A bundle of tubes lies on a rack with a strap beneath it. The strap runs over a roller on top of this post and down to a winch behind; pulled tight, it tips the tubes off the rack.

Heights from the floor:

- 110: top of the foot.
- 950: winch bearing pad, 200 high, on one side face.
- 1,082: centre of the rack's arm, 80 square, which meets the front face.
- 1,200: centre of an emergency stop box on a side face; two M4 screws, 118 apart, reach 5.5 into the post.
- 1,515: the roller's cheeks stand here, outer faces 80 apart; roller axis at 1,565.

The strap pulls up to 8 kN at the motor's peak; toward the tubes it leaves 22 degrees below level. 180 posts a year.

What bends this post most is the strap, not the bundle's weight. Its level pull, 8 x 0.93 = 7.4 kN, acts 443 mm above the top of the rack's arm and bends the post there with 3.3 kN m.

An 80 x 80 x 6 hollow section in S235, with its rounded corners, has a modulus of 37,300 mm³, so the stress is 88 N/mm², under two fifths of yield. The 80 mm width matches the arm and the roller's cheeks, whose faces then line up with the post's.

I saw it to 1,405 mm, from the foot at 110 to the cheeks at 1,515. The only holes are two M4 threads in one side face, 1,090 ± 59 above the lower end, for the stop box. The 6 mm wall gives them more than a diameter of thread, so no nuts are needed inside.

The model, in FreeCAD:

```python
"""Rack post, upright; z = 0 is its lower end, 110 above the floor."""

import FreeCAD as App
import Part
from FreeCAD import Vector

AFT = Vector(-1, 0, 0)


def pair(half, middle=0):
    return middle - half, middle + half


STOP_BOX = (70, 100, 60)
POST_STOP_Z = 1200
STAND_PLATE = (330, 130, 15)
STAND_PLATE_Z = 95
RACK_TUBE = (80, 80, 6)
POST_TOP = 1515
POST_FOOT = STAND_PLATE_Z + STAND_PLATE[2]


def rounded_bar(width, height, radius, length):
    bar = Part.makeBox(width, height, length, Vector(-width / 2, -height / 2, 0))
    return bar.makeFillet(radius, [e for e in bar.Edges if e.BoundBox.ZLength > length / 2])


def tube(section, length):
    """A hollow section from the origin: upright, its width lies along x."""
    width, height, wall = section
    outside = rounded_bar(width, height, 2 * wall, length)
    inside = rounded_bar(width - 2 * wall, height - 2 * wall, wall, length)
    return outside.cut(inside)


def device_screws(size, z):
    return [(0, y, z) for y in pair(size[1] / 2 + 9)]


def stop_post(length, stop_z):
    """With the threads for a stop station in its +x face."""
    post = tube(RACK_TUBE, length)
    for _, v, _ in device_screws(STOP_BOX, 0):
        point = Vector(RACK_TUBE[0] / 2, 0, stop_z + v)
        post = post.cut(Part.makeCylinder(4 / 2, RACK_TUBE[2], point, AFT))
    return post


def make_rack_post():
    return stop_post(POST_TOP - POST_FOOT, POST_STOP_Z - POST_FOOT)


result = make_rack_post()
Part.show(result)
```
